A hydraulic oil tank is a U-shaped trough, 1,114 mm long, which needs closing at both ends: 120 pieces a year.

Datum: middle of the trough's underside.

- Trough, outside: 640 mm wide and 308 mm high, with a 3 mm wall and 6 mm outer radii at its two lower corners.
- A flat lid, 640 mm wide, is joined along the top at 308 mm and carries the pump. The ends must meet it without a step.
- The closure must be oil-tight for good; nobody needs to open it.
- The tank holds 180 litres of mineral oil, which stands about 255 mm deep.
- The tank stands on feet under the trough, so the ends carry no fixings.
- Outside: workshop air with oil mist.

The end is never opened, so it is welded on all round, to the trough and to the lid. Mild steel S235, as it must weld well to both, and flat, so that the laser finishes it in one cut.

The outline follows the trough's outside, 640 x 308 mm with 6 mm lower corners. It laps over the trough's cut edges, which gives a continuous outside corner to weld.

Oil 255 mm deep presses with 2.2 kPa at the bottom. Taking that over the whole height, on a strip spanning 305 mm, the moment is 0.0022·305²/8 = 26 N·mm per mm of width. A 3 mm sheet then sees 17 N/mm². It needs no ribs, and equal thickness makes for an even weld with the 3 mm trough. Paint protects the outside.

CAD program (CadQuery, mm):

```python
"""Tank end.

z runs from the floor, so the trough's underside is at z = 180. y = 0 is the middle of
the plate's thickness; the two ends stand 558.5 either side of the trough's middle.
"""

import cadquery as cq

TANK_HALF = 320
TANK_Z = (180, 488)
TANK_WALL = 3

result = (
    cq.Workplane("XY", origin=(0, 0, TANK_Z[0]))
    .box(2 * TANK_HALF, TANK_WALL, TANK_Z[1] - TANK_Z[0], centered=(True, True, False))
    .edges("|Y")
    .edges("<Z")
    .fillet(2 * TANK_WALL)
)
```
